- The fixed pivot of a toothed crank in a small gripper.
- Datum: the top face of the gripper's base plate.
- The crank is aluminium, 2 mm thick, with a reamed 5 mm hole. Its underside must run 3 mm above the plate, level with the gear that drives it.
- An M3 screw passes through a 3.05 mm hole in the plate and clamps the post, with a 7 mm washer on top.
- The crank swings about 66° and must stay free when the screw is tight.
- At servo stall it pushes sideways with 106 N when both fingers grip, and up to about 240 N when only its own finger is held.
- No regular oiling; dry indoor air.
- 1,000 a year.

The crank must turn freely under a tight screw, so the post takes the clamping and the crank runs on it. I turn it from C360 brass, which cuts freely and runs well against aluminium with little or no oil.

A shoulder 7 mm across and 3 mm high sets the crank's level. Above it the journal is 2.2 mm long, so the 2 mm crank keeps 0.2 mm of end play below the washer. Its diameter is 4.95 mm, 0.05 mm less than the hole: enough to turn, and little enough to keep the gears in mesh.

The worst side load gives 240 / (4.95 x 2) = 24 MPa on the journal, modest for slow swinging. The bore is 3.05 mm, close on the M3 screw, because the screw also centres the post. Edges are broken by 0.2 mm. The post is turned, drilled and parted off in one setting, then faced on its foot.

The part in CadQuery (millimetres):

```python
"""Idler post. Clamped to the frame, it takes the idler's side load at stall, up to about 240 N; the crank turns on the journal, under a washer."""

import cadquery as cq

SHEET = 2
PIVOT_HOLE = 3.05  # close on the M3 screw, which clamps and centres the post
EAR_T = 2.5
HORN_TOP = 17.5
SERVO_SPACER = 10
FRAME_Z = EAR_T + SERVO_SPACER
POST_D, JOURNAL_L, POST_BREAK = 7, 2.2, 0.2
POST_SHOULDER = HORN_TOP - FRAME_Z - SHEET  # sets the idler level with the drive crank
JOURNAL_HOLE, JOURNAL_PLAY = 5, 0.05  # reamed
JOURNAL_D = JOURNAL_HOLE - JOURNAL_PLAY

post = (
    cq.Workplane("XY")
    .circle(POST_D / 2)
    .extrude(POST_SHOULDER)
    .edges(">Z")
    .chamfer(POST_BREAK)
    .faces(">Z")
    .workplane()
    .circle(JOURNAL_D / 2)
    .extrude(JOURNAL_L)
    .faces(">Z")
    .workplane()
    .hole(PIVOT_HOLE)
    .faces("<Z or >Z")
    .edges()
    .chamfer(POST_BREAK)
)

result = post
```
